A motor shaft turning at 30,000 rpm is balanced after assembly, in one plane at each end of its rotor. This part carries the correction weights.

- Shaft seat: 40.04 mm, hollow steel, reaching 10 mm beyond the rotor's cage.
- The finished rotor is pushed through a 56 mm stator bore.
- Weights must be easy to add, move and remove from outside, at fixed angles, and must not fly off.
- The ring may not slip or loosen at full speed, or when the shaft warms.
- Two per spindle, 1,200 a year.

42CrMo4 grows with the steel shaft, so the fit stays tight when warm. Each ring is parted from tube, faced and drilled, and its 40 mm bore is ground for 0.04 mm of shrink.

Speed tries to open that fit. The rim runs at 85 m/s, which stresses the ring by about 7,850 × 85² = 57 MPa. The bore then grows 40 × 57 / 206,000 = 0.011 mm, and most of the interference remains.

The outside is 54 mm, 1 mm clear of the stator bore all round. The 10 mm width uses the whole seat. Eight radial M4 threads give a correction every 45°. A 5 mm set screw weighs about 0.3 g and pulls outward with some 70 N, which thread and threadlocker hold easily. The 7 mm wall takes the whole screw below the surface. Chamfers of 0.7 mm lead the hot ring onto its seat.

The model, in CadQuery:

```python
"""Balance ring."""

import cadquery as cq

M4 = 4
EDGE = 0.3
SHOULDER_D = 54
ROTOR_BORE = 40
BALANCE_L = 10

ring = (
    cq.Workplane("XY")
    .circle(SHOULDER_D / 2)
    .circle(ROTOR_BORE / 2)
    .extrude(BALANCE_L)
    .faces("|Z").edges(cq.selectors.RadiusNthSelector(0)).chamfer(0.7)
    .faces("|Z").edges(cq.selectors.RadiusNthSelector(-1)).chamfer(EDGE)
)

# balancing threads
thread = cq.Workplane("YZ", origin=(0, 0, BALANCE_L / 2)).circle(M4 / 2).extrude(SHOULDER_D / 2)
for k in range(8):
    ring = ring.cut(thread.rotate((0, 0, 0), (0, 0, 1), 360 * k / 8))

result = ring
```
